- The fixed core of a drone's lift motor: carries the shaft's bearings and the stator.
- Datum: the shaft axis; z = 0 on the mounting plate, up is positive.
- Plate: four M6 screws come up on a 56 mm circle, at 45 degrees.
- Bearings: two 6003 (35 mm outside, 10 wide), at z = 5 to 15 and 40 to 50. A wave washer preloads the lower one from below, so its outer ring must slide.
- Stator: its carrier has a 46.06 mm bore and rests at z = 18 on four M4 screws, on a 56 mm circle at 0 degrees.
- The rotor's disc spins above z = 53. Only its hub, 22 mm across, reaches down to the upper bearing's inner ring.
- Load: 470 N upward on the shaft, taken by the upper bearing; 33 N m on the stator.
- Hot and damp. 1,600 a year.

What matters is that both bearings and the foot run true to each other. I turn the base from 6061-T6 bar and cut the foot's face and the whole bearing bore in one chucking, from below.

The bore is 35.03 mm for the sliding lower ring, and steps to 34.98 just under the upper one, which is pressed in. It ends in a 2 mm lip with a 30 mm opening. The shaft pulls the upper ring against this lip: 470 N over 220 mm² in shear is about 2 MPa.

Outside, a 46 mm neck centres the stator above a foot 72 mm across and 18 mm high. The foot is thick enough for blind threads from both faces, M6 from below and M4 from above, set 45 degrees apart so that they don't meet. The M4 screws share 33 N m at a 28 mm radius, about 300 N each. The top stops at z = 52, clear of the rotor by 1 mm.

CAD program (CadQuery, mm):

```python
"""Motor base. The mounting plate's face, z = 0 in the brief, lies at z = 36 here; up is positive in both."""

import math
import cadquery as cq

CLAMP_BACK = 30
DECK_T = 6
DECK_TOP = CLAMP_BACK + DECK_T
BASE_D = 72
BASE_STEP = 54
BASE_TUBE = 46
BASE_PCD = 56
BEARING_D = 35
BEARING_W = 10
BEARING_Z = (41, 76)
BEARING_SLIDE, BEARING_GRIP = 0.03, 0.02  # in the base: play of the lower bearing, and grip on the upper one (N7)
COARSE = {3: 0.5, 4: 0.7, 5: 0.8, 6: 1, 8: 1.25}  # ISO metric pitches


def tan(a): return math.tan(math.radians(a))


def turned(line):
    """Revolves an outline about z; a corner is (radius, height)."""
    return cq.Workplane("XZ").polyline(line).close().revolve(360, (0, 0, 0), (0, 1, 0))


def drill(places, d, depth):
    """Cutters for blind tapped holes at these places."""
    r = d / 2
    core, deep = r - COARSE[d] / 2, depth + 3 * COARSE[d]
    line = [(0, -0.5), (r, -0.5), (r, depth), (core, depth), (core, deep), (0, deep + core / tan(59))]
    cutter = turned(line).val()
    return places.eachpoint(lambda loc: cutter.moved(loc), useLocalCoordinates=True)


RACE_TOP = BEARING_Z[1] + BEARING_W
BASE_TOP, LIP_D = RACE_TOP + 2, 30
BASE_OUTSIDE = [
    (BASE_TUBE / 2 - 0.8, BASE_TOP),
    (BASE_TUBE / 2, BASE_TOP - 0.8),
    (BASE_TUBE / 2, BASE_STEP),
    (BASE_D / 2 - 0.5, BASE_STEP),
    (BASE_D / 2, BASE_STEP - 0.5),
    (BASE_D / 2, DECK_TOP + 0.5),
    (BASE_D / 2 - 0.5, DECK_TOP),
]
SLIDE_R, GRIP_R = (BEARING_D + BEARING_SLIDE) / 2, (BEARING_D - BEARING_GRIP) / 2
BASE_INSIDE = [
    (SLIDE_R + 0.6, DECK_TOP),
    (SLIDE_R, DECK_TOP + 0.6),
    (SLIDE_R, BEARING_Z[1] - 2),
    (GRIP_R, BEARING_Z[1] - 1),
    (GRIP_R, RACE_TOP),
    (LIP_D / 2, RACE_TOP),
    (LIP_D / 2, BASE_TOP),
]
BASE_SCREWS = cq.Workplane("XY", origin=(0, 0, DECK_TOP)).polarArray(BASE_PCD / 2, 45, 360, 4)
STATOR_SCREWS = cq.Workplane(cq.Plane((0, 0, BASE_STEP), (1, 0, 0), (0, 0, -1))).polarArray(BASE_PCD / 2, 0, 360, 4)

base = (
    turned(BASE_OUTSIDE + BASE_INSIDE)
    .cut(drill(BASE_SCREWS, 6, 12.6))
    .cut(drill(STATOR_SCREWS, 4, 11.5))
)

result = base
```
